Two of these a robot arm, 1,200 a year, join the upper arm's tube to the joint housings at its ends and pass a bending moment of 200 N m at peak. From the housing's face, which has a Ø90 bore 8 mm deep, ten M4 threads on Ø100 every 30° except at 0° and 180°, and an M3 locating screw at 0° that comes in 4 mm below the face, the tube starts at 7 mm; it is bored to Ø76 for 31 mm and brings four M3 screws at 45°, 15 mm from the face. A two-piece cover with an inside of 110 mm hides the joint and needs four M2.5 threads on Ø99, at 14.5° either side of 0° and 180°, and a 5.3 mm cable runs through the middle.

A stepped ring in 6061, turned and then drilled. A Ø89.92 spigot, 7.5 mm long, centres it in the housing, with a plain hole for the locating screw's end. The Ø109 plate is 7 mm thick, the distance that the tube needs.

The ten M4 heads are sunk 3 mm, with 4 mm of plate under them. Bending in the worst direction puts about 930 N on the most loaded screw, little against a clamp load of 5 kN. They go in before the tube does, while a straight driver has room.

On the other side a stub of Ø75.94, 30 mm long, fills the tube with 0.06 mm of play for adhesive. Over that length 200 N m presses the fit with about 18 MPa at its ends. The bore is 65 mm, which leaves 5.5 mm of wall for the four M3 threads and plenty of room for the cable.

The model, in CadQuery:

```python
"""Tube flange."""

import math
import cadquery as cq

SPIGOT_PLAY = 0.08
GLUE_GAP = 0.06
LEAD, EDGE = 0.5, 0.3  # lead-in chamfer, broken edge
CLEAR = {2.5: 2.9, 3: 3.4, 4: 4.5, 5: 5.5}
HEAD = {2.5: 4.5, 3: 5.5, 4: 7, 5: 8.5}  # ISO 4762
LOCATOR_BACK = 4
LOCATOR_HOLE = 3.1
SPIGOT_D, SPIGOT_LENGTH = 90, 7.5
BOLT_R, BOLT_ANGLES = 50, (30, 60, 90, 120, 150, 210, 240, 270, 300, 330)
UPPER_SEAT = 76
PLATE_D = 109
PLATE_THICK = 7
PLATE_SEAT = 4
LAP_LENGTH = 30
LAP_BORE = 65
LAP_SCREW_Z = 8
LAP_ANGLES = (45, 135, 225, 315)
COLLAR_SCREW_R = 49.5
COLLAR_ANGLES = (14.5, 165.5)


def around(r, angle):
    return (r * math.cos(math.radians(angle)), r * math.sin(math.radians(angle)))


def ring_of(r, angles):
    return [around(r, a) for a in angles]


def locator_hole():
    """The plain hole in a spigot that the locating screw's end enters."""
    return cq.Workplane("YZ", origin=(SPIGOT_D / 2, 0, -LOCATOR_BACK)).circle(LOCATOR_HOLE / 2).extrude(-14)


def collar_screw_angles():
    return [a + half for half in (0, 180) for a in COLLAR_ANGLES]


top = PLATE_THICK + LAP_LENGTH
plate = (
    cq.Workplane("XY")
    .circle(PLATE_D / 2)
    .extrude(PLATE_THICK)
    .faces("<Z").edges().chamfer(EDGE)
    .faces(">Z").edges().chamfer(1.5)
)
spigot = (
    cq.Workplane("XY")
    .circle((SPIGOT_D - SPIGOT_PLAY) / 2)
    .extrude(-SPIGOT_LENGTH)
    .faces("<Z").edges().chamfer(LEAD)
)
lap = cq.Workplane("XY").circle((UPPER_SEAT - GLUE_GAP) / 2).extrude(top)
bore = cq.Workplane("XY", origin=(0, 0, -SPIGOT_LENGTH)).circle(LAP_BORE / 2).extrude(SPIGOT_LENGTH + top)

flange = (
    plate.union(spigot).union(lap).cut(bore)
    .faces(">Z").edges().chamfer(1)
    .faces("<Z").edges(cq.selectors.RadiusNthSelector(0)).chamfer(1)
)
flange = (
    flange.copyWorkplane(cq.Workplane("XY", origin=(0, 0, PLATE_THICK)))
    .pushPoints(ring_of(BOLT_R, BOLT_ANGLES))
    .cboreHole(CLEAR[4], HEAD[4] + 0.5, PLATE_THICK - PLATE_SEAT)
)
flange = flange.cut(locator_hole())
flange = (
    flange.copyWorkplane(cq.Workplane("XY", origin=(0, 0, PLATE_THICK)))
    .pushPoints(ring_of(COLLAR_SCREW_R, collar_screw_angles()))
    .hole(2.5)
)
lap_hole = cq.Workplane("YZ", origin=(UPPER_SEAT / 2, 0, PLATE_THICK + LAP_SCREW_Z)).circle(1.5).extrude(-13)
for a in LAP_ANGLES:
    flange = flange.cut(lap_hole.rotate((0, 0, 0), (0, 0, 1), a))

result = flange
```
